A magnet turns this part 8.5° to close a three-pole contactor, 300 times an hour. It carries three live fingers at 380 V, which it must insulate.

Lengthwise, zero is the middle pole; other positions are from the turning axis, open:
- Bushes: 8 mm bore, inner ends at -167 and +146 mm.
- Armature: M6 bolts at -142.5 and -101.5, through the axis; feet 3 mm behind it.
- Fingers at -51, 0 and +51, 20.6 mm wide. Each rocks on a 4 x 28 mm pin, 5 down, 21 forward. An M4 stud through a point 3 up, 28.5 forward, leaning 43° downward from forward, pulls with 134 N; the finger lifts off along it. A rest screw lands 42.7 up, 26 forward.
- Return spring: M6 bolt at +82, 24 up; 17 N.
- Auxiliary plunger at +126: nose 4.8 down, 41 forward, pushed 6 mm up.

Yearly: 12,000.

One piece must join a magnet to three live fingers and insulate them from each other. BMC insulates and can be pressed with every arm in place, but it is brittle under the armature's blows. It is therefore pressed round a 20 x 6 mm steel flat, 290 mm long, and two steel journals. At the poles, at least 3 mm of BMC covers the flat in front and behind; the holes for the mould's pins lie elsewhere.

The body is 312.4 mm long between bushes 313 mm apart, so it turns freely with 0.3 mm at each end.

Each finger's pin lies in notches in two ears. One wall of a notch follows the stud, so the finger lifts off that way; the other follows the mould's pull, so the notch needs no slide. The notches are closed at their outer ends and keep the pin in.

The stud goes through an arm 11 mm thick, which also has the pad for the rest screw. A paddle at the right end pushes the plunger.

The part in CadQuery (millimetres):

```python
"""Shaft, open. X runs along the turning axis, with the middle pole at x = 4; Y points down and Z forward."""

from math import cos, radians, sin, tan
import cadquery as cq

PIVOT_Y = 20
RIGHT_X, LEFT_X = 156, -169  # outer faces of the bearing brackets
BUSH_L = 6
JOURNAL_D = 7.9
END_PLAY = 0.3
JOURNAL_IN, JOURNAL_OUT = 13, 7.5  # inside and outside the moulding
SHAFT_W, SHAFT_TOP, SHAFT_BOTTOM, HUB_R = 28, -3, -15, 13
SPINE_X, SPINE_W, SPINE_T, SPINE_Z = (-155, 135), 20, 6, -12  # steel core of the shaft
PADDLE_X, PADDLE_H, PADDLE_FACE, PADDLE_LEAN = (123, 141), 54, 0.6, 6
CREST_Y, CREST_Z = -3, 5  # the rib along the shaft
RETURN_X = 86
RETURN_Y = -4
DRAFT = 0.6
POLE_PITCH, MIDDLE_X = 51, 4
POLES = [MIDDLE_X + POLE_PITCH * k for k in (-1, 0, 1)]
PIN_Y, PIN_Z, PIN_D, SEAT_ANGLE = 5, 21, 4, 43  # far from the shaft's axis, so that the finger wipes
FINGER_UNDER = -12.5
FINGER_BEND = 5
HUMP_U = 30
HUMP_ANGLE = 60
STUD_U = 11
REST_REACH = 14
REST_OUT = 3.5
ARM_TOP, ARM_UNDER = -18.5, -29.5
MAGNET_X = -118
FOOT_X = 20.5
FOOT_HOLE = 6.8
ARMATURE_BOLTS = [(MAGNET_X - FOOT_X, 0), (MAGNET_X + FOOT_X, 0)]
SIDES = (-1, 1)


def outline(corners):
    """A closed sketch through corners (x, y)."""
    return cq.Sketch().polygon([*corners, corners[0]])


def prism(x0, x1, y0, y1, start, end, taper=DRAFT, radius=0):
    """A rectangle at height start, drawn to end and narrowing by the taper."""
    face = cq.Sketch().rect(x1 - x0, y1 - y0)
    if radius:
        face = face.vertices().fillet(radius)
    plane = cq.Workplane("XY", origin=((x0 + x1) / 2, (y0 + y1) / 2, start))
    return plane.placeSketch(face).extrude(end - start, taper=taper)


SEAT = cq.Plane(
    origin=(0, PIN_Y, PIN_Z),
    xDir=(0, -cos(radians(SEAT_ANGLE)), sin(radians(SEAT_ANGLE))),
    normal=(0, sin(radians(SEAT_ANGLE)), cos(radians(SEAT_ANGLE))),
)
LIMB = cq.Plane(
    SEAT.location
    * cq.Location((HUMP_U, 0, FINGER_UNDER - FINGER_BEND))
    * cq.Location((0, 0, 0), (0, 1, 0), HUMP_ANGLE)
    * cq.Location((0, 0, FINGER_BEND))
)  # the finger's underside past the hump
SHAFT_ENDS = (LEFT_X + BUSH_L + END_PLAY, RIGHT_X - BUSH_L - END_PLAY)
BODY_ENDS = (SHAFT_ENDS[0] + 3, PADDLE_X[1])


def on(plane, u, w):
    return plane.toWorldCoords((u, 0, w)).toTuple()[1:]


REST_PAD = [on(LIMB, u, -REST_OUT) for u in (0, REST_REACH + 3.5)]
ARM_BELOW = [
    (REST_PAD[1][0] - 0.2, REST_PAD[1][1] - 3.5),
    on(SEAT, 26, ARM_UNDER),
    on(SEAT, 4, ARM_UNDER),
    (-SHAFT_W / 2, SHAFT_BOTTOM),
]


def along(profile, x0, x1):
    """A side profile (y, z) drawn along the shaft."""
    return cq.Workplane("YZ", origin=(x0, 0, 0)).placeSketch(profile).extrude(x1 - x0)


def boss(profile, x0, x1):
    """A side profile (y, z) that stands on the shaft's underside between two drafted ends."""
    return prism(x0, x1, -60, 60, SHAFT_BOTTOM, 60).intersect(along(profile, x0, x1))


def make_journal(x, side):
    """The journal's room in the end of the shaft at x."""
    r = JOURNAL_D / 2
    profile = outline([
        (0, -JOURNAL_IN), (5.5, -JOURNAL_IN), (5.5, 2.5 - JOURNAL_IN),
        (r, 2.5 - JOURNAL_IN), (r, JOURNAL_OUT), (0, JOURNAL_OUT),
    ]).vertices(">X").fillet(0.5)
    plane = cq.Plane(origin=(x, 0, 0), xDir=(0, 1, 0), normal=(0, 0, -side))
    return cq.Workplane(plane).placeSketch(profile).revolve(360, (0, 0, 0), (0, 1, 0))


SPINE_PROPS = (SPINE_X[0] + 5, MAGNET_X + 40, SPINE_X[1] - 30)  # where pins of the mould carry the core
ARM_T = ARM_TOP - ARM_UNDER


def shaft_moulding():
    half, low = SHAFT_W / 2, SHAFT_BOTTOM
    hub = outline([(-half, low), (half, low), (HUB_R, HUB_R), (-HUB_R, HUB_R)]).vertices(">Y").fillet(HUB_R - 1)
    paddle = outline([
        (PADDLE_FACE, 0), (13.4, 0), (12.8, PADDLE_H - 1.5),
        (PADDLE_FACE + PADDLE_H * tan(radians(PADDLE_LEAN)), PADDLE_H),
    ]).vertices("not <Y").fillet(1.5)
    arm = outline([(PIN_Y, low), on(SEAT, -16, ARM_TOP), on(SEAT, 22, ARM_TOP), *REST_PAD, *ARM_BELOW])
    ear = outline([
        (-11, SHAFT_TOP), (13, SHAFT_TOP), (PIN_Y + 7, PIN_Z + 5), (PIN_Y - 8, PIN_Z + 5),
    ]).vertices(">Y").fillet(4)

    seat_r, rear, front = PIN_D / 2 + 0.05, 90 - SEAT_ANGLE, 91  # the notch opens along the stud and toward the mould
    depth, middle = seat_r / sin(radians(front - rear) / 2), radians(front + rear) / 2
    root = (PIN_Y - depth * cos(middle), PIN_Z - depth * sin(middle))
    notch = outline([
        root,
        *[(root[0] + 25 * cos(radians(angle)), root[1] + 25 * sin(radians(angle))) for angle in (rear, front)],
    ]).vertices("<Y").fillet(seat_r)

    shaft = (
        prism(*BODY_ENDS, -half, half, low, SHAFT_TOP, 2)
        .union(boss(hub, BODY_ENDS[0], MAGNET_X - 29))
        .union(boss(hub, *PADDLE_X))
        .union(boss(paddle, *PADDLE_X))
    )
    for start, end in zip((BODY_ENDS[0] + 1, BODY_ENDS[1] - 1), SHAFT_ENDS):
        shaft = shaft.union(
            cq.Workplane("YZ", origin=(start, 0, 0)).circle(HUB_R - 1).extrude(end - start, taper=DRAFT)
        )
    shaft = shaft.union(prism(RETURN_X - 9, RETURN_X + 9, -32, 0, low, SHAFT_TOP, 2, radius=2))  # arm for the return spring

    rib = (
        cq.Workplane("XZ")
        .polyline([
            (POLES[0] - 41, SHAFT_TOP), (POLES[2] + 55, SHAFT_TOP),
            (POLES[2] + 15, CREST_Z), (POLES[0] - 15, CREST_Z),
        ])
        .close()
        .extrude(half, both=True)
        .intersect(prism(*BODY_ENDS, CREST_Y - 3, CREST_Y + 3, SHAFT_TOP, CREST_Z + 1, 2))
    )
    for x in POLES:
        rib = rib.cut(prism(x - 13, x + 13, -half, half, SHAFT_TOP, CREST_Z + 1, 0))
    shaft = shaft.union(rib)

    for x in POLES:  # each finger has an arm, and two ears with notches for its pin
        shaft = (
            shaft.union(boss(arm, x - 6.8, x + 6.8))
            .union(boss(ear, x - 18, x - 10.3))
            .union(boss(ear, x + 10.3, x + 18))
            .cut(
                prism(x - 14.4, x + 14.4, -half, half, PIN_Z + 6, PIN_Z - 5)
                .intersect(along(notch, x - 15, x + 15))
            )
        )

    props = (
        cq.Workplane("XY", origin=(0, 0, low))
        .pushPoints([(x, 0) for x in SPINE_PROPS])
        .circle(2.5)
        .extrude(SPINE_Z - low, taper=DRAFT)
    )
    return (
        shaft.copyWorkplane(cq.Workplane("XY"))
        .pushPoints(ARMATURE_BOLTS)
        .hole(FOOT_HOLE)
        .cut(props)
    )


shaft = shaft_moulding().cut(prism(*SPINE_X, -SPINE_W / 2, SPINE_W / 2, SPINE_Z, SPINE_Z + SPINE_T, 0))
for x, side in zip(SHAFT_ENDS, SIDES):
    shaft = shaft.cut(make_journal(x, side))

shaft = (
    shaft.copyWorkplane(cq.Workplane(SEAT).workplane(offset=ARM_TOP))
    .pushPoints([(STUD_U, x) for x in POLES])
    .hole(4.2, ARM_T)
)
shaft = (
    shaft.copyWorkplane(cq.Workplane("XY"))
    .pushPoints([(RETURN_X, RETURN_Y - PIVOT_Y)])
    .hole(6)  # M6
)

result = shaft
```
